The front end of an actuator's guide tube must be closed by a piece that also guides a sliding 9 mm aluminium rod and stops the nut behind it. Take the shoulder on the tube as datum: ahead of it the tube is 11.8 mm square for 5.5 mm, with a 10 mm square bore, rails 4 mm below the axis and two 2.5 mm holes in its underside, 2.5 mm ahead and 1.8 mm off centre. The 9.7 mm wide nut must stop 1 mm ahead of the datum, pushing with up to 70 N, the rod presses sideways with up to 116 N for short times, and a rod end comes back to 9.5 mm ahead; dust should stay out, and the yearly need is 20,000.

Acetal runs on the anodised rod without grease and can be heat-staked, so one moulding is guide, stop and closure. It is 14 mm square and 7 mm long, which leaves 2.5 mm to the returning rod end.

A skirt covers the tube's end. The bore is 9.15 mm at the front, close enough to guide the rod and keep out coarse dust, and it widens inwards with the draft.

The nut has to be stopped inside the tube, where the rod fills the middle. Four lobes therefore reach back into the bore's corners and end 1 mm ahead of the datum.

Two pads moulded on the underside are pressed flush with heat, which drives plugs into the tube's holes. At 70 N their 9.8 mm² sees about 7 MPa in shear, so no screws are needed.

The part in CadQuery (millimetres):

```python
"""Cap."""

import math
import cadquery as cq

OVERTRAVEL = 1
EDGE_R = 1
LEAD_IN, SMALL_LEAD_IN = 0.3, 0.15  # chamfers on fits
DRAFT = 0.5  # on the moulded walls
SLOPE = math.tan(math.radians(DRAFT))
TUBE, TUBE_R = 12, 0.4  # an extrusion's corner radius
TUBE_WALL = 1
SPIGOT = 11.8
TUBE_BORE = TUBE - 2 * TUBE_WALL
RAIL_Z = -4
CAP_X, CAP_L, CAP_W, CAP_FRONT_R = 112, 7, 14, 0.9
CAP_WALL, CAP_PLAY, GUIDE_PLAY, BORE_PLAY, LOBE_GAP, LOWER_LOBE_GAP = 1.5, 0.1, 0.15, 0.3, 4.2, 6.6
SKIRT_L = CAP_L - CAP_WALL
TUBE_HOLE_D = 2.5
TUBE_HOLE_Y = 1.8
PEG_H = 0.9
PLUG_X = CAP_X + 2.5
NUT_W, FOOT_Z = TUBE_BORE - BORE_PLAY, RAIL_Z + BORE_PLAY / 2
ROD_D = 9

mouth = SPIGOT + CAP_PLAY + 2 * SLOPE * SKIRT_L
cap = (
    cq.Workplane("XY")
    .placeSketch(cq.Sketch().rect(CAP_W, CAP_W).vertices().fillet(EDGE_R))
    .extrude(CAP_L, taper=DRAFT)
    .faces(">Z")
    .edges()
    .fillet(CAP_FRONT_R)
)
cavity = (
    cq.Workplane("XY")
    .placeSketch(cq.Sketch().rect(mouth, mouth).vertices().fillet(TUBE_R))
    .extrude(SKIRT_L, taper=DRAFT)
)
cap = cap.cut(cavity)
cap = cap.newObject(cap.faces("<Z").val().innerWires()[0].Edges()).chamfer(LEAD_IN)

# Four lobes reach into the tube's corners, guide the rod and stop the nut
profile = cq.Sketch()
for gap, low, high in ((LOBE_GAP, LOBE_GAP / 2, NUT_W / 2), (LOWER_LOBE_GAP, FOOT_Z, -LOBE_GAP / 4)):
    x, y = (gap + NUT_W) / 4, (low + high) / 2
    profile = profile.push([(-x, y), (x, y)]).rect((NUT_W - gap) / 2, high - low).reset()
lobes = (
    cq.Workplane("XY")
    .placeSketch(profile.vertices().fillet(TUBE_R))
    .extrude(SKIRT_L - OVERTRAVEL, taper=DRAFT)
    .faces(">Z")
    .edges()
    .chamfer(SMALL_LEAD_IN)
    .mirror("XY")
    .translate((0, 0, SKIRT_L))
)
guide_r = (ROD_D + GUIDE_PLAY) / 2
cap = (
    cap.union(lobes)
    .cut(cq.Solid.makeCone(guide_r + SLOPE * CAP_L, guide_r, CAP_L))
    .cut(cq.Solid.makeCone(guide_r + LEAD_IN, guide_r, 2 * LEAD_IN, pnt=cq.Vector(0, 0, OVERTRAVEL)))
)

# Two pads on the underside are heat-staked flush, which pushes two plugs into the tube's holes
z, plug_l = PLUG_X - CAP_X, PEG_H
plugs = (
    cq.Workplane("XZ", origin=(0, PEG_H - TUBE / 2, z))
    .rarray(2 * TUBE_HOLE_Y, 1, 2, 1)
    .circle(TUBE_HOLE_D / 2)
    .extrude(plug_l + LEAD_IN)
)

result = cap.union(plugs)
```
